One part joins the motor to our vacuum pump, guards the fan and carries the lifting hook.

Measure from the adaptor's rear face and the shaft axis. That face has four M8 holes, 76 mm to either side, 105 above and 75 below, and two 6 mm dowels on the centreline, 110 above and 80 below; their spacing scatters. The motor's flange sits 38 mm behind the face: IEC 80 B14, spigot 80, four M6 holes on 100. It weighs 12 kg and gives 5 N·m. A jaw coupling joins the shafts, which must line up.

A 124 mm fan turns between 9 and 21.5 mm from the face. It draws air from the motor's side and blows into the adaptor. Openings may be 6 mm wide at most, with mouths 10 mm or more from the blades (ISO 13857).

The hook pulls up with 1,100 N. Stay within 190 mm width and 185 above the axis. Indoors, 13 to 40 °C; 3,000 yearly.

Alignment, guard and lifting eye come in one A380 pressure die casting, which pays at 3,000 a year. It is a shell with walls of about 4 mm; the joint face, motor seat and fits are machined.

The motor's spigot enters an 80 mm bore. The upper dowel has a reamed hole and sets the height. The lower one has an upright slot of 7 × 6.03 mm, which stops the plate from turning but takes up the scatter in spacing.

A cone carries the motor seat 17 mm out from the plate's web. Its 40 slots are 6 mm wide at most, and the slope keeps their mouths just over 10 mm from the blades. A ring round the fan leaves 0.8 to 1.5 mm at the tips, so that little air slips back.

The eye is a 4 mm web with a rim and an 18 mm hole, 9.5 mm below the top. Taken as a bar built in at both ends, without the rim, it sees 1,100 × 18 / 8 / (4 × 9.5² / 6) = 41 MPa; the alloy yields at about 160.

The model, in CadQuery:

```python
"""Motor plate. The origin lies on the shaft axis, 64 mm in front of the adaptor's rear face; x runs toward the motor, z up."""

import math
import cadquery as cq

WIDTH, HEIGHT, CORNER_R = 172, 206, 8
MID = 15  # the body's middle above the shaft
TOP = MID + HEIGHT / 2
CORNERS = [(y, MID + z) for y in (-76, 76) for z in (-90, 90)]  # M8 screws that hold the plate to the adaptor
DIE_STOCK = 0.7
ADAPTOR_L, PLATE_END, MOTOR_X, PLATE_WALL = 64, 85, 102, 4
PLATE_DOWELS = [(0, MID + z) for z in (-95, 95)]
DOWEL_D, DOWEL_DEEP, DOWEL_SLOT = 6, 11, (7, 6.03)  # the plate's lower hole is a slot that points to the upper one
EYE_Z, EYE_R, EYE_FOOT, EYE_LEAN = 137, 16, 52, 12
VENTS, VENT_W, VENT_CONE_R = 40, 6, 76  # ISO 13857: slots of 6 at most, whose mouths lie 10 or more from the fan
SHROUD_X, SHROUD_R, SHROUD_T = 75, 63, 3  # the ring in which the fan runs
MOTOR_SPIGOT = 80
MOTOR_PCD = 100
MOTOR_SEAT_T = 6
PLATE_SCREW_SEAT = ADAPTOR_L + 7


def across(x):
    """A workplane square to the shaft, with y and z as its axes."""
    return cq.Workplane("YZ", origin=(x, 0, 0))


def turned(profile):
    """A profile of (radius, x) revolved about the shaft."""
    return cq.Workplane("XY").polyline([(x, r) for r, x in profile]).close().revolve(360, (0, 0, 0), (1, 0, 0))


def pins(d, places, start, end, taper):
    """Round cores along the shaft, narrowing toward their end."""
    length = abs(end - start)
    tip = d / 2 - length * math.tan(math.radians(taper))
    way = cq.Vector(math.copysign(1, end - start), 0, 0)
    return cq.Compound.makeCompound([cq.Solid.makeCone(d / 2, tip, length, cq.Vector(start, y, z), way) for y, z in places])


def motor_plate_room():
    """The cores that hollow the casting."""
    x0, web, seat = ADAPTOR_L - DIE_STOCK, PLATE_END - PLATE_WALL, MOTOR_X - MOTOR_SEAT_T
    corner_boss = cq.Sketch().rect(37, 37).vertices().fillet(10)
    dowel_boss = cq.Sketch().rect(11.5, 19).vertices().fillet(5)
    outline = (
        cq.Sketch()
        .push([(0, MID)])
        .rect(WIDTH - 2 * PLATE_WALL, HEIGHT - 2 * PLATE_WALL)
        .push([(y * 1.1, z + (z - MID) / 12) for y, z in CORNERS])
        .face(corner_boss, mode="s")
        .push([(y, z + (z - MID) / 25) for y, z in PLATE_DOWELS])
        .face(dowel_boss, mode="s")
        .reset()
        .vertices("<X or >X or <Y or >Y")
        .fillet(2)
        .reset()
    )
    body = (
        across(x0)
        .placeSketch(outline)
        .extrude(web - x0, taper=2.5)
        .cut(pins(2 * (SHROUD_R + SHROUD_T + 1), [(0, 0)], web, SHROUD_X, 3))
    )
    gable_front = (
        cq.Workplane("XZ")
        .polyline([(x0, TOP + 0.5), (x0 + 50 * math.tan(math.radians(EYE_LEAN)), TOP + 50.5), (x0, TOP + 50.5)])
        .close()
        .extrude(EYE_FOOT + 10, both=True)
    )
    fan = turned([
        (0, SHROUD_X), (SHROUD_R + 0.5, SHROUD_X), (SHROUD_R, PLATE_END), (59, seat), (MOTOR_SPIGOT / 2 - 0.6, seat),
        (MOTOR_SPIGOT / 2 - 1, MOTOR_X + DIE_STOCK), (0, MOTOR_X + DIE_STOCK)])
    foot = EYE_FOOT - PLATE_WALL * 1.5
    gable_outline = (
        cq.Sketch()
        .polygon([(-foot, TOP), (foot, TOP), (0, EYE_Z + EYE_R), (-foot, TOP)])
        .vertices("<Y")
        .fillet(1.5)
        .reset()
        .vertices(">Y")
        .fillet(EYE_R - PLATE_WALL)
        .reset()
    )
    gable = across(x0).placeSketch(gable_outline).extrude(web - x0, taper=2.5)
    dowels = pins(5.4, PLATE_DOWELS, x0, web, 2)
    eye = pins(18, [(0, EYE_Z - 3)], web, PLATE_END, 4)
    return [body, gable_front, fan, gable, dowels, eye]


def motor_plate_casting():
    x0 = ADAPTOR_L - DIE_STOCK
    low = MID - HEIGHT / 2
    outline = (
        cq.Sketch()
        .polygon([
            (-WIDTH / 2, low), (WIDTH / 2, low), (WIDTH / 2, TOP), (EYE_FOOT, TOP),
            (0, EYE_Z + EYE_R + 4), (-EYE_FOOT, TOP), (-WIDTH / 2, TOP), (-WIDTH / 2, low)])
        .vertices("<X or >X")
        .fillet(CORNER_R)
        .reset()
        .vertices(cq.selectors.BoxSelector((-EYE_FOOT - 1, TOP - 1, -1), (EYE_FOOT + 1, EYE_Z + EYE_R + 5, 1)))
        .fillet(EYE_R)
        .reset()
    )
    plate = (
        across(x0)
        .placeSketch(outline)
        .extrude(PLATE_END - x0, taper=1.2)
        .faces(">X")
        .edges()
        .fillet(1.5)
        .union(turned([(0, PLATE_END), (VENT_CONE_R, PLATE_END), (61, MOTOR_X + DIE_STOCK), (0, MOTOR_X + DIE_STOCK)]))
    )

    vent_outline = cq.Sketch().push([((56.8 + 78) / 2, 0)]).rect(78 - 56.8, VENT_W).reset().vertices().fillet(1.5).reset()
    vent = (
        cq.Workplane("ZY", origin=(MOTOR_X + 1, 0, 0))
        .placeSketch(vent_outline)
        .extrude(MOTOR_X + 1 - PLATE_END, taper=2.5)
        .val()
    )
    turns = [cq.Location(cq.Vector(0, 0, 0), cq.Vector(1, 0, 0), 360 * k / VENTS) for k in range(VENTS)]
    plate = plate.cut(cq.Compound.makeCompound([vent.moved(turn) for turn in turns]))

    for core in motor_plate_room():
        plate = plate.cut(core)
    return (
        plate
        .cut(pins(15, CORNERS, PLATE_END, PLATE_SCREW_SEAT, 2.5))
        .cut(pins(8.2, CORNERS, PLATE_SCREW_SEAT, ADAPTOR_L - 1, 3))
    )


motor_seat = MOTOR_X - MOTOR_SEAT_T
plate = (
    motor_plate_casting()
    .intersect(across(ADAPTOR_L).rect(400, 400).extrude(MOTOR_X - ADAPTOR_L))
    .cut(across(motor_seat).circle(MOTOR_SPIGOT / 2).extrude(MOTOR_SEAT_T))
)

# corner screws
plate = plate.cut(across(ADAPTOR_L).pushPoints(CORNERS).circle(9 / 2).extrude(9))

# upper dowel: drilled, then reamed
plate = (
    plate
    .cut(across(ADAPTOR_L).pushPoints(PLATE_DOWELS[1:]).circle((DOWEL_D - 0.2) / 2).extrude(DOWEL_DEEP + 1))
    .cut(across(ADAPTOR_L).pushPoints(PLATE_DOWELS[1:]).circle(DOWEL_D / 2).extrude(DOWEL_DEEP))
)

# motor screws
plate = plate.cut(across(motor_seat - 1).polarArray(MOTOR_PCD / 2, 45, 360, 4).circle(6.6 / 2).extrude(MOTOR_SEAT_T + 1))

# lower dowel
plate = plate.cut(across(ADAPTOR_L).pushPoints(PLATE_DOWELS[:1]).slot2D(*DOWEL_SLOT, 90).extrude(DOWEL_DEEP))

result = plate
```
